- Carries a clear plastic bowl under an air filter, shields it, and shows its water level.
- Datum: the lower face of the filter body.
- Body: a Ø54.6 lip up to +4 mm, then a Ø59 groove up to +10.5. Four entries cut the lip out to Ø59.2. Front and back ones reach 5.8 and 17.3 mm either side of centre, side ones 4 and 14.8; the longer part lies counter-clockwise from above. The guard locks after 45° that way.
- Bowl: Ø49, narrowing downward, floor at −91.4. Its Ø53 flange, with a 40° underside, sits at +10.2. Two Ø3 × 4.5 mm keys at radius 24.3, 60° counter-clockwise of front and back, turn it.
- Load: 2.1 kN down, 3.2 kN at proof.
- Drain: a Ø15.5 neck; its Ø18 flange at −97.3 holds the guard.
- Latch in front: 11 mm wide, round end centred at −20, T-foot on a 2 mm web.
- 0 to 60 °C; 100,000 yearly.

The load enters at the bowl's flange and leaves through the lip just below it, so the strength belongs in the top 10 mm. Four lugs, 6.2 mm high, fill the entries less 0.3 mm of play. They rest on about 130 mm² and bear 16 MPa at work and 25 MPa at proof, which calls for glass-filled nylon. A conical seat at the rim takes the flange, with two pockets for the keys. Ribs below the lugs end the turn.

The rest is a 2.4 mm shell that holds back large fragments. Four pairs of windows, each 6.5 × 28.5 mm, show the water from all round. A recess round each pair thins the wall to 1.2 mm. They face 45° to the mould's slides, so their sides are bevelled at 46° to let the slides leave.

At the front, a slot and a raised nest take the latch, with a channel behind for its foot. The floor has a Ø15.8 hole, smaller than the drain's flange. Inside and outside are drafted 0.7° and 0.6°.

CAD program (CadQuery, mm):

```python
"""Guard. Its underside is at z = 0, and the brief's datum at z = 97; the front faces -y."""

from math import radians, tan
import cadquery as cq

DRAFT, DEEP_DRAFT = 0.6, 0.7  # degrees: on mouldings, inside bowl and guard
TAPER, DEEP_TAPER = (2 * tan(radians(a)) for a in (DRAFT, DEEP_DRAFT))  # of a diameter, over 1 mm
PLAY = 0.3  # between mouldings
PORT_Z = 137.5
SKIRT_D = 63
SKIRT_END = -32.5
LIP_H = 4
LEAD_W, LEAD_H = 1, 1.7  # 30 degree lead-ins on lips and lugs
GROOVE_D, GROOVE_W, TWIST = 59, 6.5, 45  # bayonet
LUG_D, LUG_R, WIDE_LUG, NARROW_LUG = 58.6, 0.6, (-5.5, 17), (-3.7, 14.5)  # their sides, from the middle of the front and of the side at +x
LIP_TOP = SKIRT_END + LIP_H
GROOVE_TOP = LIP_TOP + GROOVE_W
GUARD_Z, GUARD_D, GUARD_WALL, GUARD_R = 8, 54.2, 2.4, 9
GUARD_H = PORT_Z + GROOVE_TOP - PLAY - GUARD_Z
WINDOW_ANGLES = range(45, 360, 90)
WINDOW_W, WINDOW_L, WINDOW_PITCH = 6.5, 28.5, 38.5
WINDOW_DEEP, WINDOW_BEVEL = 1.6, 46  # bevelled to leave the mould's splits
FRAME_W, FRAME_L, FRAME_R, FRAME_Z, FRAME_FLOOR = 11.5, 72.5, 4, 53.5, 25.2
BAND_ZS, BAND_W, BAND_H, BAND_ARC = (21.5, FRAME_Z), 1.5, 0.3, 70
LATCH_Y, LATCH_Z, LATCH_TILT = -28.2, 77, 4  # the centre of its round end
LATCH_W = 11
LATCH_STEP = 17
NEST_W, NEST_TILT, NEST_SLOPE = 15, 10, 25
LATCH_L = 24
LATCH_ROOT = 1
FOOT_W = 5.4
FOOT_L = 5
FOOT_Y = 3.1
WEB_W = 2
BOWL_D = 49
NECK_D = 15.5
FLANGE_D = 53
FLANGE_SLOPE = 40
FLANGE_R = 2
KEY_R, KEY_L, KEY_AT = 1.5, 4.5, -30  # two keys, inward of the wide lugs, turn the bowl with the guard


def turn(feature, angle):
    return feature.rotate((0, 0, 0), (0, 0, 1), angle)


def turned(*corners, arc=360):
    """Revolves a half section about z; a corner is (diameter, z) or (diameter, z, radius). An arc is centred on +x."""
    outline = cq.Wire.makePolygon([(d / 2, z, 0) for d, z, *_ in corners], close=True)
    half = cq.Sketch().face(outline)
    for d, z, radius in (c for c in corners if len(c) == 3):
        half = half.reset().vertices(cq.selectors.NearestToPointSelector((d / 2, z, 0))).fillet(radius)
    return turn(cq.Workplane("XZ").placeSketch(half.reset()).revolve(arc, (0, 0, 0), (0, 1, 0)), -arc / 2)


def tube(outside, bore, low, high, **how):
    return turned((bore, low), (outside, low), (outside, high), (bore, high), **how)


def pair(feature, start=0):
    """The feature at the start angle and opposite."""
    return turn(feature, start).union(turn(feature, start + 180))


def rounded(width, height, radius):
    return cq.Sketch().rect(width, height).vertices().fillet(radius).reset()


def guard_d(z):
    return GUARD_D - TAPER * (GUARD_H - z)


def deep_d(z, top):
    """The diameter at z of a wall inside the guard that measures top at the guard's rim."""
    return top - DEEP_TAPER * (GUARD_H - z)


def seat_z(d):
    """The height at which the bowl's seat in the guard measures d."""
    return GUARD_H - (FLANGE_D - d) / 2 * tan(radians(FLANGE_SLOPE))


def latch_plane(tilt):
    """Faces the front at the latch's round end, tilted upwards."""
    return cq.Plane(cq.Location((0, LATCH_Y, LATCH_Z), (1, 0, 0), 90 - tilt))


def lugs(gap=0):
    """The bayonet's two wide and two narrow lugs, as they stand in their entries, as a tall prism."""
    wide, narrow = (
        cq.Workplane("XY")
        .center(SKIRT_D / 4, (left + right) / 2)
        .rect(SKIRT_D / 2, right - left + 2 * gap)
        .extrude(PORT_Z)
        for left, right in (WIDE_LUG, NARROW_LUG)
    )
    return (
        pair(wide, -90)
        .union(pair(narrow))
        .intersect(cq.Workplane("XY").circle(LUG_D / 2 + gap).extrude(PORT_Z))
    )


def bowl_keys(gap=0):
    return (
        cq.Workplane("XY", origin=(0, 0, GUARD_H))
        .polarArray(BOWL_D / 2 - 0.2, KEY_AT, 360, 2)
        .circle(KEY_R + gap)
        .extrude(-KEY_L - 2 * gap, taper=DRAFT)
    )


def guard_room():
    inside = GUARD_D - 2 * GUARD_WALL
    room = turned((0, 0), (NECK_D + PLAY, 0), (NECK_D + 0.5, GUARD_WALL), (deep_d(GUARD_WALL, inside), GUARD_WALL, GUARD_R - GUARD_WALL),
                  (inside, seat_z(inside), FLANGE_R - 0.6), (FLANGE_D, GUARD_H), (0, GUARD_H))
    channel = (  # a shallow channel for the latch's foot
        cq.Workplane("XY", origin=(0, LATCH_Y + FOOT_Y + 5 / 2, LATCH_Z + LATCH_ROOT - FOOT_L))
        .placeSketch(rounded(FOOT_W + 4, 5, 2))
        .extrude(GUARD_H - LATCH_Z + FOOT_L, taper=-DRAFT)
    )
    return room.union(bowl_keys(PLAY / 2)).union(channel)


inside, lip = GUARD_D - 2 * GUARD_WALL, PORT_Z + LIP_TOP - GUARD_Z
guard = turned((0, 0), (guard_d(0), 0, GUARD_R), (GUARD_D, GUARD_H), (0, GUARD_H))
for z in BAND_ZS:  # beads across the front and the back
    guard = guard.union(pair(tube(guard_d(z) + 2 * BAND_H, inside, z - BAND_W / 2, z + BAND_W / 2, arc=BAND_ARC), 90))

collar = turned((inside, lip - 2), (guard_d(lip) - 0.1, lip - 2), (guard_d(lip), lip, LUG_R), (GROOVE_D, lip),
                (GROOVE_D, GUARD_H - LEAD_H), (GROOVE_D - 2 * LEAD_W, GUARD_H), (inside, GUARD_H))
guard = guard.union(collar.intersect(turn(lugs(), TWIST)))  # bayonet lugs

ribs = (  # ribs in the wide entries end the turn
    cq.Workplane("XY", origin=(0, 0, lip))
    .rect(2 * WIDE_LUG[1] + 1, SKIRT_D)
    .extrude(1.5 - LIP_H)
    .intersect(cq.Workplane("XY").circle(GROOVE_D / 2 - 2 * PLAY).extrude(PORT_Z))
    .intersect(lugs(PLAY / 2))
    .intersect(turn(lugs(), TWIST))
)
guard = guard.union(ribs)

nest = (  # the nest round the latch
    cq.Workplane(latch_plane(NEST_TILT))
    .workplane(offset=0.6)
    .center(0, LATCH_STEP / 2)
    .slot2D(LATCH_STEP + NEST_W, NEST_W, 90)
    .extrude(-5, taper=-NEST_SLOPE)
)
guard = guard.union(nest).cut(guard_room())

latch_r = LATCH_W / 2 + PLAY
latch_outline = (
    cq.Workplane(latch_plane(LATCH_TILT))
    .moveTo(-latch_r, 0)
    .threePointArc((0, -latch_r), (latch_r, 0))
    .lineTo(latch_r, LATCH_L + PLAY)
    .lineTo(-latch_r, LATCH_L + PLAY)
    .close()
    .val()
)
latch = cq.Solid.extrudeLinear(cq.Face.makeFromWires(latch_outline), cq.Vector(0, -5, 0))
guard = guard.cut(cq.Workplane(obj=latch))

# room for the latch to bend, and the slot for its foot
behind = cq.Workplane("XZ", origin=(0, LATCH_Y - 1, LATCH_Z))
bend = (
    behind.center(0, (LATCH_ROOT + LATCH_L + PLAY) / 2)
    .placeSketch(rounded(LATCH_W + 2 * PLAY, LATCH_L + PLAY - LATCH_ROOT, 0.7))
    .extrude(-7, taper=DRAFT)
)
foot_slot = (
    cq.Workplane("XZ", origin=(0, LATCH_Y - 1, LATCH_Z + LATCH_ROOT))
    .rect(WEB_W + PLAY, 2 * (FOOT_L + PLAY))
    .extrude(-7, taper=DRAFT)
)
guard = guard.cut(bend).cut(foot_slot)

floor = cq.Plane(cq.Location((0, -FRAME_FLOOR, FRAME_Z), (1, 0, 0), 90 + DEEP_DRAFT))
frame = cq.Workplane(floor).placeSketch(rounded(FRAME_W, FRAME_L, FRAME_R)).extrude(2, taper=-WINDOW_BEVEL)
windows = [
    cq.Workplane(floor)
    .workplane(offset=-WINDOW_DEEP)
    .center(0, y)
    .placeSketch(rounded(WINDOW_W, WINDOW_L, 1))
    .extrude(WINDOW_DEEP + 0.2, taper=-WINDOW_BEVEL)
    for y in (-WINDOW_PITCH / 2, WINDOW_PITCH / 2)
]
for angle in WINDOW_ANGLES:
    for opening in (frame, *windows):
        guard = guard.cut(turn(opening, angle))

result = guard
```
